- Two of these stand side by side on a mine truck's lower front suspension arm and hold the foot of its spring strut between them.
- Datum: the axis of the strut's pin, which is level and runs fore and aft. Pin 120 mm.
- The strut's eye needs 160 mm between the two.
- The arm is alloy steel plate, 100 mm thick. Its flat top lies 220 mm below the datum and is unbroken from 580 mm inboard to 250 mm outboard, but at full lock the steering arm swings in to about 145 mm, and closer still when the wheel drops.
- The pin's flange is held by an M20 bolt, 85 mm outboard of the pin's axis.
- Load: the strut presses down with 1.3 MN, shared by the two, and with double that over rocks. A hanging wheel pulls lightly upward.
- Mud and stones.
- 200 a year.

Each rib takes 0.65 MN from the pin down into the arm. I flame cut it from 60 mm S355 plate and weld it to the arm; the alloy plate under it needs preheating.

At 60 mm the pin presses on the bore with 650,000 / (60 × 120) = 90 MPa, and 180 MPa over a rock. The head is round with a radius of 140 mm, which leaves 80 mm of steel around the bore and room for the M20 thread.

The foot is 680 mm long, from 140 mm outboard to 540 mm inboard, so it stays on the unbroken plate. From the head the rib slopes down to 50 mm at its inboard end. This lets its stiffness fade into the arm instead of stopping at a tall step, where the weld would crack first. The outboard end has no room for such a slope: it stands upright, 220 mm tall, and only 5 mm short of the steering arm at full lock. That is too little: as the wheel drops, the rib leans toward the steering arm, and after about 75 mm they touch. The foot's outboard corner must come in from 140 to 110 mm, with the edge rising from there to the round head; that keeps the rib at least 10 mm clear. That end's weld is the weak spot, and the first place to look for cracks. I weld it with full penetration, carry the weld round the end and grind its toe smooth.

Both ribs are bored in one line after welding, so the pin passes freely.

CAD program (CadQuery, mm):

```python
"""Strut rib, drawn lying flat: the pin's axis is the z axis, +x points outboard and +y up."""

import math
import cadquery as cq

# ISO 12240-1, GE 120
SMALL_D = 120
SMALL_LUG = 60
SMALL_NOSE = 140
KEEPER_OUT = 25
LINK_T = 100
LOWER_Z = 1450
STRUT_LOW = (2250, 1720)

drop = STRUT_LOW[1] - LOWER_Z - LINK_T / 2
tip = (-540, 50 - drop)

# the sloping top edge leaves the round nose at a tangent
turn = math.atan2(tip[1], tip[0]) - math.acos(SMALL_NOSE / math.hypot(*tip)) + 2 * math.pi


def on_nose(angle):
    return (SMALL_NOSE * math.cos(angle), SMALL_NOSE * math.sin(angle))


result = (
    cq.Workplane("XY")
    .moveTo(-540, -drop)
    .lineTo(SMALL_NOSE, -drop)
    .lineTo(SMALL_NOSE, 0)
    .threePointArc(on_nose(turn / 2), on_nose(turn))
    .lineTo(*tip)
    .close()
    .extrude(SMALL_LUG)
    # the pin's bore, with a tapped keeper hole on its +x side
    .faces(">Z")
    .workplane(origin=(0, 0, 0))
    .hole(SMALL_D)
    .faces(">Z")
    .workplane(origin=(0, 0, 0))
    .pushPoints([(SMALL_D / 2 + KEEPER_OUT, 0)])
    .hole(20)
)
```
